- Corner of a drone's landing gear, where an upright leg meets a level skid.
- Datum: crossing of the two tube axes, which is 14 mm above the ground.
- Skid: tube 22 mm outside, 1 mm wall. It starts 16.5 mm behind the datum and runs on forward.
- Leg: tube 25 mm outside, 1 mm wall, with its foot 14 mm and a 3.2 mm cross hole 28 mm above the datum.
- Landing load 84 N down the leg, plus side loads on stubble.
- Tubes must come out again for repair.
- Mud, dust and up to 40 °C; 160 a year without moulds.

Two tubes that cross at right angles, both removable, ask for a pair of split clamps in one body. That is awkward to machine and simple to print, so I make it in sintered nylon, which is also tough enough for knocks.

The leg collar is 31 mm outside and the skid sleeve 28 mm, each with about 2.85 mm of wall round its bore. The sleeve just reaches the ground. The leg stands on a floor between the two bores, so the 84 N goes down in compression and doesn't rely on friction.

One slit of 2.2 mm runs through the collar and the top of the sleeve. An M3 bolt through the leg's cross hole closes the collar and also stops the tube from pulling out. A second bolt in a lug beside the leg closes the sleeve on the skid. Bores are 0.3 mm over the tubes, and the collar's mouth is countersunk to lead the leg in.

CAD program (CadQuery, mm):

```python
"""Skid elbow. The origin is on the skid's axis, which runs on toward +y. Two bolts draw the slit shut on leg and skid."""

import cadquery as cq

ROTOR = 180  # from the drone's middle to a leg's axis, in x and y
PLAY = 0.1  # added to the radius of the bolt holes
PRINT_PLAY = 0.15  # each side, in printed pieces
M3_HOLE = 3.2
LEG_D = 25
SKID_D = 22
COLLAR_D, SLIT = 31, 2.2
LUG_W = 10
SLEEVE_D, SLEEVE_LONG = 28, 25
ELBOW_TOP, LEG_FOOT, ELBOW_BOLT, ELBOW_FLAT = 50, 14, 28, 15  # from the skid's axis
SLEEVE_BOLT = (20.5, 17.5)  # along and above the skid's axis
SKID_HALF = ROTOR + COLLAR_D / 2 + 1

elbow = (
    cq.Workplane("XZ")
    .polyline([(0, 0), (SLEEVE_D / 2 - 1.5, 0), (COLLAR_D / 2, 12), (COLLAR_D / 2, ELBOW_TOP), (0, ELBOW_TOP)])
    .close()
    .revolve(360, (0, 0, 0), (0, 1, 0))
    .faces(">Z")
    .edges()
    .fillet(1)
)
sleeve = (
    cq.Workplane("XZ")
    .workplane(offset=SKID_HALF - ROTOR)
    .circle(SLEEVE_D / 2)
    .extrude(-(SKID_HALF - ROTOR + SLEEVE_LONG))
)
lug = (
    cq.Workplane("XY")
    .box(LUG_W, 12, 11)
    .edges("|X")
    .fillet(3)
    .translate((0, SLEEVE_BOLT[0] - 2, SLEEVE_BOLT[1] - 1.5))
)
elbow = elbow.union(sleeve).union(lug)

sleeve_bolt = cq.Workplane("YZ", origin=(0, *SLEEVE_BOLT)).circle(M3_HOLE / 2 + PLAY).extrude(LUG_W / 2, both=True)
skid = cq.Workplane("XZ").circle(SKID_D / 2 + PRINT_PLAY).extrude(2 * SLEEVE_LONG, both=True)
elbow = (
    elbow.cut(sleeve_bolt)
    .cut(skid)
    .faces(">Z")
    .workplane(origin=(0, 0, ELBOW_TOP))
    .cskHole(LEG_D + 2 * PRINT_PLAY, LEG_D + 1.4, 90, ELBOW_TOP - LEG_FOOT)
)
elbow = elbow.cut(cq.Workplane("XY").box(SLIT, 4 * SLEEVE_LONG, ELBOW_TOP).translate((0, 0, ELBOW_TOP / 2 + 1)))

for side in (1, -1):
    flat = cq.Workplane("YZ", origin=(side * ELBOW_FLAT, 0, ELBOW_BOLT))
    elbow = elbow.cut(flat.circle(4).extrude(side * 2)).cut(flat.circle(M3_HOLE / 2 + PLAY).extrude(-side * 5))

result = elbow
```
